One infrared receiver has to see a dock and a remote control from every direction around a floor robot. Design the optic that brings the light to it.

Heights are from the floor, all on one upright axis. The receiver looks straight up from a board whose face is at 65 mm; it is 4 mm tall. Above it the robot's bumper ends in a collar with its top at 75 mm, a bore of 14.1 mm, a thickness of 3.1 and an outside diameter of 20.4. The optic stands on that collar. A separate cap will close it from above, and optic and cap together must end below 85 mm.

Light arrives level. The optic gets bumped along with the bumper and wiped with damp cloths. Yearly need: 100,000.

Level light from all round has to turn down onto one spot. A hollow cone of 45 degrees in the top of a clear plug does that without a mirror coating: polycarbonate reflects totally beyond about 39 degrees, as long as there's air behind the surface. Polycarbonate also stands the knocks. It's injection moulded in a polished mould.

The head is 20 mm across and rises from 75 to 80.2 mm. The cone is 9.2 mm wide at the top and 4.6 deep, so its point lies at 75.6, just above the collar, and all of it sees out. The light leaves through a flat face at 74 mm, 5 mm above the receiver. That face is recessed 2 mm into the spigot, which keeps it from scratches in handling.

The 14 mm spigot centres the plug in the collar. Under the head a channel 0.2 mm high holds the glue, and a narrow rim outside it sits on the collar and keeps the glue from squeezing out. The channel can be seen through the clear head, so the glue has to dry clear.

The part in FreeCAD (millimetres):

```python
"""Beacon lens. A clear plug whose cone of 45 degrees reflects light from all round straight down to the receiver."""

import FreeCAD as App
import Part
from FreeCAD import Vector

HEIGHT = 82
TOP_Z = 74
BEACON_D = 20
COLLAR_Z = 75
CAP_T = 1.8
SPIGOT_D = 14
CONE_R = 4.6


def spun(profile):
    """The solid that a profile of (radius, z) sweeps about an upright axis."""
    points = [Vector(x, 0, z) for x, z in profile]
    section = Part.Face(Part.makePolygon(points + points[:1]))
    return section.revolve(Vector(0, 0, 0), Vector(0, 0, 1), 360)


r, spigot, top = BEACON_D / 2, SPIGOT_D / 2, HEIGHT - CAP_T
glue_channel = [(spigot, COLLAR_Z + 0.2), (r - 0.7, COLLAR_Z + 0.2), (r - 0.65, COLLAR_Z)]
lens = spun([
    (spigot - 2.3, TOP_Z - 2),
    (spigot - 0.3, TOP_Z - 2),
    (spigot, TOP_Z - 1.7),
    *glue_channel,
    (r - 0.3, COLLAR_Z),
    (r, top),
    (CONE_R, top),
    (0, top - CONE_R),
    (0, TOP_Z),
    (spigot - 2.35, TOP_Z),
])

result = lens
Part.show(result)
```
